The controls of a mobile robot sit in a recess in its deck; design the tray, 150 a year. Datum: recess centre, z = 0 at the tray's floor. The deck's opening is 107 x 196 mm, its underside at z = 18.6.

Controls (x, y):
- stop button, 22 mm: (-29, -71); may be struck with 200 N
- power button, 16 mm, raised 12 mm: (-32, 26)
- charging socket, 12 mm: (-30, 63)
- isolator, 28 mm: (16, 2), with M3 screws at (-11, 11) and (43, 11)
- snap-in bodies: selector 14 x 22 (-9.5, 74), CAN 9 x 8 (8, 75), network 18 x 24 (32, 80), screen 49 x 37 (21, -58)

The deck has M3 screws at (±56.5, ±106). It must lift off while controls and wiring stay. Frame members with tops at z = 15.2 begin at x = -70.5 and x = 66; the plate on them can be notched. Dry rooms.

Eight controls, raised and sunk surfaces and a deep tray in one piece would need an expensive mould for 150 a year. Printed in PA12 powder, it needs none.

Floor and walls are 2.5 mm thick. The inside is 104 x 193 mm, so its edge shows 1.5 mm inside the deck's opening. Two ribs, 3 x 6 mm, cross underneath. Round the stop button the floor is 1 mm thicker, with a third rib beside it, because that is where a hand strikes.

Four ears, 12 mm wide, lie 6.5 mm onto the frame members. They carry the tray, so the deck comes off alone. Their depth is set by a blow on the stop button while the deck is off: of the 200 N the nearest ear takes about 134 N. An ear only as thick as the plate would take it 8.5 mm from its root, which makes 49 MPa in a 12 x 3.42 mm section, and printed PA12 breaks at about 48 MPa. It would also put 134 N x 16 mm = 2.1 N m into the 2.5 mm wall, which would need about 43 mm of its length to stay below 48 MPa. So the ears reach down to the tray's underside, 21 mm in all, from the wall to 1 mm short of the frame members. Flange and floor take the moment as a push and a pull of about 120 N, and the stress in the ear at the wall is about 2.4 MPa. The end that lies on the frame member stays 3.42 mm thick; even with the load at the middle of its lap, 4.3 mm out, it sees about 24 MPa. The flange's end bars are 8 mm deep and hold melted-in M3 inserts for the deck's screws; two bosses under the floor do the same for the isolator.

A 27 mm boss raises the power button by 12 mm. Round holes and snap-in openings are 0.3 mm larger than their controls.

CAD program (build123d, mm):

```python
"""Control tray. About the middle of the recess, with the top of its floor at z = 0.

The constants place recess, controls, ribs and wall panels from the middle of the robot's body; RECESS_AT is taken off to bring them here.
"""

from build123d import *

BODY = 520  # square in plan
SKIN_T = 1.52  # the robot's side panels: stock sheet
PLATE_T = 3.42  # the deck, and the plate on the frame members: the nearest stock sheet
RAIL_X = 92
PROFILE = 20
FRAME = BODY - 2 * SKIN_T
BEAM_AT = (FRAME - PROFILE) / 2
RECESS_AT, RECESS, RECESS_R, RECESS_DEEP = (-168, -18), (107, 196), 3, 22
RECESS_SCREWS = (113, 212)
TRAY_LIP, TRAY_T = 1.5, 2.5
TRAY_FLANGE, TRAY_FLANGE_T, TRAY_FLANGE_R, TRAY_BAR, TRAY_RIB = (124, 222), 3, 8, (12, 8), (3, 6)
TRAY_RIBS_Y = (-52, 25)
TRAY_EAR_AT, TRAY_EAR_W, TRAY_EAR_LAP = 75, 12, 6.5  # four ears lie on the frame, so that the deck comes off without the controls
TRAY_EAR_GAP = 1  # between the ears' deep part and the frame members
TRAY_PANELS, TRAY_PANEL_T = [(-214, -171, 12), (-168, -116, 13.5)], 1.5  # raised on the rear wall: from, to, height
TRAY_H = RECESS_DEEP - PLATE_T
INSERT_D, INSERT_L = 4, 4
STOP_AT = (-197, -89)
STOP_D = 22
STOP_PAD = 1
STOP_RIB_X = -174.5
BUTTON_AT = (-200, 8)
BUTTON_D = 16
BUTTON_BOSS_D, BUTTON_BOSS_H = 27, 12
CHARGE_AT = (-198, 45)
CHARGE_D = 12
ISOLATOR_AT = (-152, -16)
ISOLATOR_D = 28
ISOLATOR_SCREWS = 54
ISOLATOR_FLANGE_BACK = 9
SELECTOR_AT = (-177.5, 56)
SELECTOR = (17, 25, 5)
CAN_AT, CAN_SOCKET = (-160, 57), (12, 11, 6)
LAN_AT, LAN_SOCKET = (-136, 62), (21, 27, 2)
SCREEN_AT, SCREEN = (-147, -76), (52, 40, 2.5)
SNAP_RIM = 1.5
PANEL_PLAY = 0.3
UP = (Align.CENTER, Align.CENTER, Align.MIN)
DOWN = (Align.CENTER, Align.CENTER, Align.MAX)
CUT = Mode.SUBTRACT


def four(x, y):
    return [(-x, -y), (x, -y), (x, y), (-x, y)]


def at_z(points, z):
    return [(x, y, z) for x, y in points]


def bore(d, depth):
    """A flat-bottomed hole, down from each current location."""
    Cylinder(d / 2, depth, align=DOWN, mode=CUT)


TRAY_SCREWS = [(RECESS_AT[0] + x, RECESS_AT[1] + y) for x, y in four(RECESS_SCREWS[0] / 2, RECESS_SCREWS[1] / 2)]


def tray_ears(play=0, lap=TRAY_EAR_LAP):
    """A strip through each pair of the control tray's ears, from one frame member to the other; it laps onto them, or stops short if lap is negative."""
    left, right = PROFILE / 2 - BEAM_AT - lap, lap - RAIL_X - PROFILE / 2
    with BuildSketch() as ears:
        with Locations(((left + right) / 2, RECESS_AT[1])), GridLocations(0, 2 * TRAY_EAR_AT, 1, 2):
            RectangleRounded(right - left + 2 * play, TRAY_EAR_W + 2 * play, 2 + play)
    return ears.sketch


def in_tray(point):
    return (point[0] - RECESS_AT[0], point[1] - RECESS_AT[1])


SNAP_INS = {"selector": (SELECTOR_AT, SELECTOR), "can": (CAN_AT, CAN_SOCKET), "lan": (LAN_AT, LAN_SOCKET), "screen": (SCREEN_AT, SCREEN)}
ISOLATOR_HOLES = [(ISOLATOR_AT[0] + side * ISOLATOR_SCREWS / 2, ISOLATOR_AT[1] + ISOLATOR_FLANGE_BACK) for side in (-1, 1)]

wide, long = (size - 2 * TRAY_LIP for size in RECESS)
ears = tray_ears().moved(Pos(*in_tray((0, 0)), TRAY_H))
deep_ears = tray_ears(lap=-TRAY_EAR_GAP).moved(Pos(*in_tray((0, 0)), TRAY_H))
with BuildPart() as tray:
    with BuildSketch(Plane.XY.offset(TRAY_H)):
        RectangleRounded(wide + 2 * TRAY_T, long + 2 * TRAY_T, RECESS_R + TRAY_T)
    extrude(amount=-TRAY_H - TRAY_T)
    with BuildSketch(Plane.XY.offset(TRAY_H)):
        RectangleRounded(*TRAY_FLANGE, TRAY_FLANGE_R)
    extrude(amount=-TRAY_FLANGE_T)
    with BuildSketch(Plane.XY.offset(TRAY_H)):  # end bars for the inserts
        RectangleRounded(*TRAY_FLANGE, TRAY_FLANGE_R)
        Rectangle(TRAY_FLANGE[0], TRAY_FLANGE[1] - 2 * TRAY_BAR[0], mode=CUT)
    extrude(amount=-TRAY_BAR[1])
    extrude(ears, amount=PLATE_T, dir=(0, 0, -1))
    extrude(deep_ears, amount=TRAY_H + TRAY_T, dir=(0, 0, -1))  # down to the floor's underside, for a blow on the stop button with the deck off
    with BuildSketch():
        RectangleRounded(wide, long, RECESS_R)
    extrude(amount=TRAY_H, mode=CUT)
    for left, right, high in TRAY_PANELS:
        with Locations((left - RECESS_AT[0], long / 2)):
            Box(right - left, TRAY_PANEL_T, high, align=(Align.MIN, Align.MAX, Align.MIN))
    with Locations(*[(0, y - RECESS_AT[1], -TRAY_T) for y in TRAY_RIBS_Y]):
        Box(wide, *TRAY_RIB, align=DOWN)
    rib_x, rib_y = in_tray((STOP_RIB_X, TRAY_RIBS_Y[0]))
    with Locations((rib_x, rib_y, -TRAY_T)):
        Box(rib_x + wide / 2, rib_y + long / 2, STOP_PAD, align=(Align.MAX, Align.MAX, Align.MAX))
        Box(TRAY_RIB[0], rib_y + long / 2, TRAY_RIB[1], align=(Align.CENTER, Align.MAX, Align.MAX))
    with Locations(in_tray(BUTTON_AT)):
        Cylinder(BUTTON_BOSS_D / 2, BUTTON_BOSS_H, align=UP)
    with Locations((*in_tray(BUTTON_AT), BUTTON_BOSS_H)):
        bore(BUTTON_D + PANEL_PLAY, BUTTON_BOSS_H + TRAY_T)
    with Locations(*map(in_tray, ISOLATOR_HOLES)):
        Cylinder(2.5 * INSERT_D / 2, TRAY_BAR[1], align=DOWN)
    with Locations(*map(in_tray, ISOLATOR_HOLES), *at_z(map(in_tray, TRAY_SCREWS), TRAY_H)):
        bore(INSERT_D, INSERT_L + 2.5)
    for point, d in ((STOP_AT, STOP_D), (CHARGE_AT, CHARGE_D), (ISOLATOR_AT, ISOLATOR_D)):
        with Locations(in_tray(point)):
            bore(d + PANEL_PLAY, TRAY_T + STOP_PAD)
    for point, size in SNAP_INS.values():
        with Locations(in_tray(point)):
            Box(size[0] - 2 * SNAP_RIM + PANEL_PLAY, size[1] - 2 * SNAP_RIM + PANEL_PLAY, TRAY_T, align=DOWN, mode=CUT)

result = tray.part
```
